In a powered prosthetic foot, a strong coil spring pulls on the front of the foot frame. This pin joins the spring's end eye to the frame's fork.

- Fork: 30 mm over its outer faces, with a 14.4 mm gap. Its bores are 8 mm, with a 0.6 mm chamfer at each outer mouth.
- Eye: a lined bush in the middle, 8 mm bore and 12 long.
- Pull: 3.8 kN at every hard step, and up to 5.2 kN at the overload stop.
- The eye swings less than 2° each way on the pin.
- Retained at one end by a standard E-clip for a 6 mm groove, 0.7 thick.
- It lies low on the foot, open to grit and splashes.
- It must come out when the spring is changed.
- 60 a year.

Bending decides this pin. With the load spread over the bush and both fork arms, the moment at 5.2 kN is about 2,600 N × 8.1 mm = 21 N m. An 8 mm pin with a 4 mm bore then sees about 450 MPa. Stainless 420, hardened, carries that, resists splashes and gives the lined bush a hard running face.

It is turned, then ground to 7.97 mm so that it slides into the 8 mm bores. The 4 mm bore takes away a quarter of the section but little bending strength, and its full width stops 2.5 mm short of the head's bearing face.

The head is 12 mm across and 1.5 thick. A 0.5 mm radius under it avoids a sharp root and sits inside the fork's 0.6 mm chamfer. The clip groove is 6 mm in diameter and 0.8 wide. It starts 30.3 mm from the head, so the clip has 0.3 mm of float and is never forced on.

The model, in CadQuery:

```python
"""Forefoot pin."""

import cadquery as cq

PLAY = 0.03  # off a shaft that slides or runs in its hole
PIN_D = 8
PIN_HEAD = 12
PIN_HEAD_HEIGHT = 1.5
PIN_CENTRE = 3
PIN_ROOT = 0.5
PIN_BORE, PIN_FLOOR, DRILL_POINT = 4, -2.5, 0.18
CLIP, CLIP_GROOVE, CLIP_FLOAT, CLIP_END = (6, 12, 0.7), 0.8, 0.3, 1.6  # DIN 6799: groove, outside, thickness
FRAME_TIP_HALF = 15

head = PIN_HEAD
grip = 2 * FRAME_TIP_HALF

r, shank, groove = (PIN_D - PLAY) / 2, -grip - CLIP_FLOAT, -grip - CLIP_FLOAT - CLIP_GROOVE
tip, top = groove - CLIP_END, PIN_HEAD_HEIGHT

pin = (
    cq.Workplane("XZ")
    .moveTo(0, PIN_FLOOR + DRILL_POINT * PIN_BORE)
    .lineTo(PIN_BORE / 2, PIN_FLOOR)
    .lineTo(PIN_BORE / 2, tip)
    .lineTo(r - 0.5, tip)
    .lineTo(r, tip + 0.5)
    .lineTo(r, groove)
    .lineTo(CLIP[0] / 2, groove)
    .lineTo(CLIP[0] / 2, shank)
    .lineTo(r, shank)
    .lineTo(r, -PIN_ROOT)
    .tangentArcPoint((r + PIN_ROOT, 0), relative=False)
    .lineTo(head / 2, 0)
    .lineTo(head / 2, top - 0.5)
    .lineTo(head / 2 - 0.5, top)
    .lineTo(PIN_CENTRE / 2, top)
    .lineTo(0, top - PIN_CENTRE / 2)
    .close()
    .revolve(360, (0, 0, 0), (0, 1, 0))
)

result = pin
```
